- Locates the battery on the base of an indoor delivery robot. 2,000 a year.
- Datum: top of the steel base plate, z = 0, at the robot's centre; y points to the rear.
- Battery: 110 wide (x), 260 long (y), 88 high, edges rounded 3, 4.2 kg, centred on x = 0, y = 0. It slides in from the front, so that end stays open; a keeper on the base plate then holds its front face at y = -130.
- A foam pad, 32 x 16 and 4 thick, is squeezed to 2.8 between the battery's rear face and this part. Its middle is 14.5 above the plate.
- The plate has M4 threads at x = ±70, y = 92. The feet of a 24 wide hold-down strap share these screws and lie on this part. The strap's legs stand 56 from the middle.
- Room: x ±61 beside the battery, ±83 at the screws; y up to 160.
- Load: the robot travels rear end first, so the battery pushes with 100 N to the rear when the casters strike a sill (4.2 kg at 24 m/s²).

The part has to guide the pack sideways, stop it at the rear and leave the front open. A single sheet of 1.52 mm DC01, laser-cut, bent and zinc plated, does all three.

The floor lies flat on the base plate, which carries the weight. The side flanges stand 56.5 mm from the middle, so the pack has 1.5 mm of play on each side and slides in easily. The strap's legs leave it 1 mm, and its rounded edges lead it in between them. The side flanges are 14 mm high and 180 mm long, and stop short of the screw ears.

The rear flange's inner face is at y = 132.8, which squeezes the pad by 1.2 mm and takes up the pack's length tolerance. At 24 mm high it backs the whole pad. The 100 N acts 14.5 mm up: 1,450 N mm. Even if only the 32 mm behind the pad took it, 32 x 1.52² / 6 = 12.3 mm³ gives 118 MPa, and DC01 yields at 140 or more.

Two ears, 158 mm across, carry 4.5 mm holes, so the strap's two screws hold this part as well.

CAD program (OpenSCAD, mm):

```openscad
// Battery tray. The pack slides in from the front, between the sides and under the strap, against a pad.

$fn = 96;

SIDES = [1, -1];
THIN = 1.52;
CLEAR_4 = 4.5;
BATTERY = [110, 260, 88];
BATTERY_STRAP_Y = 92;
BATTERY_SCREW_X = 70;
BATTERY_STRAP_W = 24;
PAD = [32, 16, 4];
PAD_SQUEEZE = 1.2;
PAD_GAP = PAD[2] - PAD_SQUEEZE;
eps = 0.1;

end = BATTERY[1] / 2 + PAD_GAP + THIN;

function arc(centre, r, from, to, steps = $fn / 4) =
    [for (i = [0:steps]) let (a = from + (to - from) * i / steps) centre + r * [cos(a), sin(a)]];

// Section of a sheet that comes in along x and turns up; its inside radius is t.
module bent(height, t) {
    centre = [-2 * t, 2 * t];
    polygon(concat(
        [[-3 * t, 0]],
        arc(centre, 2 * t, -90, 0),
        [[0, height], [-t, height]],
        arc(centre, t, 0, -90),
        [[-3 * t, t]]
    ));
}

// A flange with rounded tips, facing +x. Origin: the middle of its outside corner; the sheet ends 2 t short of it.
module flange(width, height, t, tip = 4) {
    intersection() {
        rotate([90, 0, 0])
            linear_extrude(width + 2, center = true)
                bent(height + 1, t);
        rotate([90, 0, 90])
            linear_extrude(8 * t, center = true)
                hull() {
                    translate([-width / 2, -1])
                        square([width, 1]);
                    for (s = SIDES)
                        translate([s * (width / 2 - tip), height - tip])
                            circle(tip);
                }
    }
}

module rectangle_rounded(size, r) {
    offset(r = r)
        square([size[0] - 2 * r, size[1] - 2 * r], center = true);
}

difference() {
    union() {
        linear_extrude(THIN) {
            translate([0, end - 2 * THIN - BATTERY[1] / 2])
                square([BATTERY[0], BATTERY[1]], center = true);
            translate([0, BATTERY_STRAP_Y])
                rectangle_rounded([2 * BATTERY_SCREW_X + 18, BATTERY_STRAP_W], 3);
        }
        translate([0, end, 0])
            rotate(90)
                flange(BATTERY[0], 24, THIN);
        for (s = SIDES)
            translate([s * (BATTERY[0] / 2 + 2 * THIN), -20, 0])
                rotate(s > 0 ? 0 : 180)
                    flange(180, 14, THIN);
    }
    for (s = SIDES)
        translate([s * BATTERY_SCREW_X, BATTERY_STRAP_Y, -eps])
            cylinder(d = CLEAR_4, h = THIN + 2 * eps);
}
```
